A worm drive that aims cameras must have no end float. Its shaft runs in two angular contact bearings in an aluminium bracket. A part screwed in behind the outer bearing has to set them.

Datum: outer face of that bearing; distances run outward.
- The bearing's outer ring shows a face from 18.4 to 22 diameter. The inner ring turns.
- The bracket's bore is 23, with an M24 × 1 thread from 1.5 to 9.
- An encoder covers the bracket's end at 9. Its 6 mm shaft passes through the middle.
- Thrust: the wheel's 12 N m at a radius of 31.25 mm, so 384 N.
- Adjusted once by hand at assembly, then left for life.
- Two drives per robot, 200 pieces a year.

Setting by feel calls for a fine thread. At 1 mm pitch, a turn of 10° moves the nut 0.03 mm. Brass runs smoothly in the aluminium bracket and turns quickly on a lathe.

Only the outer ring may be touched. A nose of 18.6 to 21.6 diameter, 2 mm long, presses on it, and the face inside the nose is set back 1 mm from the turning inner ring. The nose also fits the plain bore ahead of the thread.

The threaded part is 6 mm long and ends at 8, so it stays 1 mm below the encoder. Some 4.8 mm of full thread carries 384 N at about 2 MPa, so length is no concern. An 8 mm bore clears the encoder's shaft.

No hexagon fits in the recess, so two blind 3 mm holes on a 15 circle take a pin spanner. Medium thread locker holds the setting.

CAD program (CadQuery, mm):

```python
"""Worm nut. Z runs outward from the face of the stepper motor at the bracket's other end; the outer bearing's outer face, the brief's datum, is at z = 72.

Bears on that bearing's outer ring. With the stepper screwed on, whose pilot stops the other bearing, it is turned in until the worm has no end float.
Only then is the set screw tightened that holds the worm on the stepper's shaft.
"""

import cadquery as cq

WORM_BEARINGS = (2, 66)
WORM_NUT_M = 24
WORM_NUT_Z0 = 74
WORM_NUT_Z1 = 80
ENCODER_SHAFT = 6

face = WORM_BEARINGS[1] + 6

result = (
    cq.Workplane("XY", origin=(0, 0, WORM_NUT_Z0))
    .circle(WORM_NUT_M / 2)
    .extrude(WORM_NUT_Z1 - WORM_NUT_Z0)
    .faces("<Z or >Z")
    .edges()
    .chamfer(0.6)
    .faces("<Z")
    .workplane()
    .circle(21.6 / 2)
    .extrude(WORM_NUT_Z0 - face)
    .faces("<Z")
    .workplane()
    .hole(18.6, 1)
    .faces(">Z")
    .workplane()
    .hole(ENCODER_SHAFT + 2)
    .faces(">Z")
    .workplane()
    .polarArray(15 / 2, 0, 360, 2)
    .hole(3, 4)  # for a pin spanner
)
```
